All air leaving a robot vacuum's dust box has to pass its filter; none may slip round the edge. Design the seal between filter and box wall.

Looking at the filter's face, from its centre: the frame is 70.4 × 35.3 mm, with a border 2 mm wide. The box wall leans 0.6° to it, 5.1 mm away at the top and 4.7 mm at the bottom. The suction port in that wall is 35 mm wide and 10 mm high, centred 3.3 mm to one side and 10.2 mm down. The box's floor is at −17.65 mm.

Suction reaches 3,000 Pa and draws the filter towards the wall. The owner takes the filter out to clean it, so the seal must stay in the box and recover each time. Dry, dusty air. 60,000 a year.

The gap varies by 0.4 mm because the box wall is drafted, so the seal must be thick and soft. I use 7 mm foam. It has to be a soft closed-cell grade, such as EPDM sponge: open cells squeezed by only a third would let dusty air through the ring itself. It is squeezed to about 4.9 mm, or 30%, and still by 27% at the wide end. The suction helps: 3,000 Pa on 70 × 35 mm presses the filter on with 7 N.

It is a plain ring with the filter's outline, cut from sheet on a steel-rule die and glued to the wall. The ring is 3.5 mm wide, enough to cover the 2 mm border and stay upright when squeezed. That leaves an open chamber of 63 × 28 mm in front of the filter, so the whole face breathes, not just the part at the port.

The port sits low, and the ring's bottom strip covers its lowest millimetre. I accept that: 2.5 mm of foam still bears on the wall below the port.

CAD program (OpenSCAD, mm):

```openscad
// Filter gasket.

$fn = 96;

WALL = 2.0;
DRAFT = 0.6;
BIN_X = 109;
BIN_TOP = 75;
SEAM = 35.5;
BIN_RIM = 73.6;
SEAL_T = 2;
FILTER_X = 36;

function lean(height) = rise(height, DRAFT);

function rise(run, angle) = run * tan(angle);

module plate(w, h, r) {
    offset(r = r)
        square([w - 2 * r, h - 2 * r], center = true);
}

TANK_INSET = lean(BIN_RIM - SEAM);
FILTER_RIGHT = BIN_X - WALL - TANK_INSET;
FILTER_TOP = BIN_TOP - SEAL_T - 0.2;
FILTER_SIZE = [FILTER_RIGHT - FILTER_X - 0.2, FILTER_TOP - SEAM - WALL];

module filter_gasket() {
    linear_extrude(height = 7)
        difference() {
            plate(FILTER_SIZE[0], FILTER_SIZE[1], r = 2);
            plate(FILTER_SIZE[0] - 7, FILTER_SIZE[1] - 7, r = 1);
        }
}

filter_gasket();
```
